We need a cover for the underside of a child's robot, 1,000 a year. It keeps fingers and hair away from the wheels and hides the chassis.

Datum: centre of the chassis's underside, x to the rear. The floor is 26 mm below; stay at least 13 mm above it.
- Chassis: a disc of radius 190 with M3 threads at (±115, ±104), (-130, 0) and (143, 0). The skirt around it has an inner radius of 190.
- Castor housings, 42 mm across: (-150, ±52) and (144, ±66).
- Tyres, 100 × 25 mm: at y = ±140, axle 24 mm above the datum.
- Skirt screws, M3 from below: radius 172 at ±35° and ±133° from the rear. They must stay reachable.
- Two sensors, 8 mm deep: radius 173 at ±12°, looking back and 35° down.

A hand may lift the robot here with 60 N.

A wide, shallow tray with many openings suits one ABS moulding, filled from a sprue in the middle. All openings lie in the draw direction, so the mould needs no slides.

The tray is 368 mm across, with 2.4 mm walls. It is 11 mm deep, which clears the 8 mm sensors and leaves 15 mm to the floor. Its rim stands against the chassis, so a lifting hand presses it on steel.

The wheel slots are 80 × 31 mm, with corners of 4 mm radius. They leave 3 mm beside each tyre; before and behind it, about 4 mm at the floor's outer face, where a finger enters, and 2 mm at the inner. At the corners the gap is 4.8 mm at most, so a finger of 5 mm stays out. Slots of 84 mm with square corners would leave 6 mm at the outer face: such a finger would fit in there, pass at the corners, and could be drawn in by the turning tyre. Castor openings are 45 mm, 1.5 mm clear all round. Holes of 7 mm pass a driver and the 5.7 mm screw heads of the skirt. Two notches in the rear edge free the sensors' view.

Six wells bring the cover's own screw heads up near the chassis, away from the floor. Eight low radial ribs stiffen the flat middle.

The part in CadQuery (millimetres):

```python
"""Underbody."""

import math
import cadquery as cq

DRAFT, SHUT_OFF = 1, 3
WALL = 2.4
CLEAR = {2.5: 2.9, 2.9: 3.3, 3: 3.4, 4: 4.5}
LUG_R = 172
LUG_ANGLES = (-133, -35, 35, 133)
FLOOR_GAP, UNDERBODY_R = 15, 184
UNDERBODY_SCREWS = [(115, 104), (115, -104), (-115, 104), (-115, -104), (-130, 0), (143, 0)]
CHASSIS_Z = 26
WHEEL_W = 25
TRACK = 280
FRONT_CASTOR = (-150, 52)
REAR_CASTOR = (144, 66)
CASTOR_D = 42
REAR_SENSORS = (-12, 12)
SENSOR_R = 173
RIM_DRAFT, RIM_LENGTH, RIM_FILLET = 2, 6, 5


def tan(degrees):
    return math.tan(math.radians(degrees))


def polar(r, degrees):
    return r * math.cos(math.radians(degrees)), r * math.sin(math.radians(degrees))


def spun(inset, bottom):
    """The solid of revolution about Z that lies inset inside the underbody's contour, from a height up."""
    dx, dz = polar(RIM_LENGTH, 90 + RIM_DRAFT)
    cx, cz = polar(RIM_FILLET, 180 + RIM_DRAFT)
    x, z = UNDERBODY_R + dx + cx, dz + cz  # centre of the rim's fillet
    start, middle, end = (
        (x + px, z + pz)
        for px, pz in (polar(RIM_FILLET - inset, angle) for angle in (RIM_DRAFT, 45 + RIM_DRAFT / 2, 90))
    )
    return (
        cq.Workplane("XZ")
        .moveTo(0, bottom)
        .lineTo(start[0] + (start[1] - bottom) * tan(RIM_DRAFT), bottom)
        .lineTo(*start)
        .threePointArc(middle, end)
        .lineTo(0, end[1])
        .close()
        .revolve(360, (0, 0, 0), (0, 1, 0))
    )


def holes(points, d):
    """Cutters for holes through all."""
    return cq.Workplane("XY").pushPoints(points).circle(d / 2).extrude(50, both=True)


def posts(points, z, d, length, draft=DRAFT / 2):
    """Round posts that stand on z, where they are d across, and widen toward their roots."""
    post = cq.Solid.makeCone(d / 2, d / 2 + length * tan(draft), length)
    return cq.Workplane("XY", origin=(0, 0, z)).pushPoints(points).eachpoint(lambda loc: post.moved(loc))


def tapered(width, height, radius, length, draft=DRAFT):
    """A rounded block that narrows upward from z = 0."""
    shrink = length * tan(draft)
    base = cq.Sketch().rect(width, height).vertices().fillet(radius)
    top = cq.Sketch().rect(width - 2 * shrink, height - 2 * shrink).vertices().fillet(radius - shrink)
    return cq.Workplane("XY").placeSketch(base, top.moved(cq.Location((0, 0, length)))).loft(ruled=True)


LUGS = [polar(LUG_R, angle) for angle in LUG_ANGLES]
CASTORS = [(x, side * y) for x, y in (FRONT_CASTOR, REAR_CASTOR) for side in (-1, 1)]


def sensor_window(angle):
    block = tapered(20, 13, 2, CHASSIS_Z - FLOOR_GAP + 2, SHUT_OFF)
    return block.translate((SENSOR_R + 9, 0, -1)).rotate((0, 0, 0), (0, 0, 1), angle)


def make_underbody():
    """Drawn bottom up: z runs down from the chassis."""
    depth = CHASSIS_Z - FLOOR_GAP
    pan = spun(0, 0).cut(spun(WALL, -1))
    pan = pan.union(posts(UNDERBODY_SCREWS, 0, 12, depth - 1))

    rib = cq.Workplane("XY", origin=(0, 0, depth - 1 - 4.3)).box(220, 1.4, 4.3, centered=(True, True, False))
    ribs = rib
    for angle in (45, 90, 135):
        ribs = ribs.union(rib.rotate((0, 0, 0), (0, 0, 1), angle))
    pan = pan.union(ribs.cut(holes([(0, 0)], 28)))

    pan = pan.cut(posts(UNDERBODY_SCREWS, WALL, 8, depth))
    pan = pan.cut(holes(UNDERBODY_SCREWS, CLEAR[3]))
    pan = pan.cut(holes(CASTORS, CASTOR_D + 3))
    pan = pan.cut(holes(LUGS, 7))

    wheels = (
        cq.Workplane("XY")
        .pushPoints([(0, TRACK / 2), (0, -TRACK / 2)])
        .rect(80, WHEEL_W + 6)  # under 5 mm from the tyre all round, for fingers
        .extrude(20)
        .edges("|Z")
        .fillet(4)
    )
    pan = pan.cut(wheels)
    for angle in REAR_SENSORS:
        pan = pan.cut(sensor_window(angle))
    return pan


result = make_underbody()
```
